A quadcopter's video transmitter sits above its radio receiver in the rear bay, and needs a floor of its own.

- Four M2 standoffs, 7 mm tall, stand on a 30.5 mm square; M2 screws come from above.
- The transmitter is 34 x 20 mm and weighs 12 g. It is taped down about the shelf's centre, and a cable tie 2.5 mm wide and 0.9 mm thick holds it, 2 mm behind the centre.
- The receiver below is 3.5 mm high.
- The bay allows 42 mm of length and 40 mm of width.
- Full thrust loads everything with about 6 g; crashes do worse.
- Antenna leads and bare contacts pass close by.
- The shop has no carbon-fibre sheet. 3,000 a year.

At 6 g the transmitter presses with only 0.7 N, so stiffness hardly matters. An insulating sheet that the shop can rout does the job: phenolic laminate, 1.5 mm thick, which adds little height above the standoffs.

The standoffs set the outline. At 38 x 37 mm with rounded corners, more than 2 mm of laminate stays outside each 2.2 mm screw hole, and the shelf fits the bay with some room.

The tie has to run tight against the transmitter's sides, or the transmitter could shift sideways in a crash. Two slots, 5.5 x 2 mm, therefore lie 10.45 mm to each side of the centre, right where the tie comes down past the 20 mm wide case. They are long enough to thread the 2.5 mm tie easily. A 1.6 mm router bit cuts slots, holes and outline in one setting.

CAD program (OpenSCAD, mm):

```openscad
// Shelf.

$fn = 96;

SHELF_T = 1.5;
M2_HOLE = 2.2;
STACK = 30.5;                       // standard pattern of flight stacks
SHELF_X = -78;
SHELF_L = 38;
SHELF_W = 37;
TIE_X = -80;
TIE_W = 2.5;
TIE_T = 0.9;
QUADRANTS = [[1, 1], [1, -1], [-1, -1], [-1, 1]];   // front left, front right, rear right, rear left
VTX_W = 20;

function corners(x, y) = [for (s = QUADRANTS) [s[0] * x, s[1] * y]];

function pair(x, y) = [[x, y], [x, -y]];

STACK_HOLES = corners(STACK / 2, STACK / 2);

module rounded_rectangle(l, w, r) {
    offset(r = r)
        square([l - 2 * r, w - 2 * r], center = true);
}

module slot(l, w) {
    hull()
        for (sx = [-1, 1])
            translate([sx * (l - w) / 2, 0])
                circle(d = w);
}

linear_extrude(height = SHELF_T)
    difference() {
        rounded_rectangle(SHELF_L, SHELF_W, 3);
        for (p = pair(TIE_X - SHELF_X, VTX_W / 2 + TIE_T / 2))
            translate(p)
                slot(TIE_W + 3, 2);
        for (p = STACK_HOLES)
            translate(p)
                circle(d = M2_HOLE);
    }
```
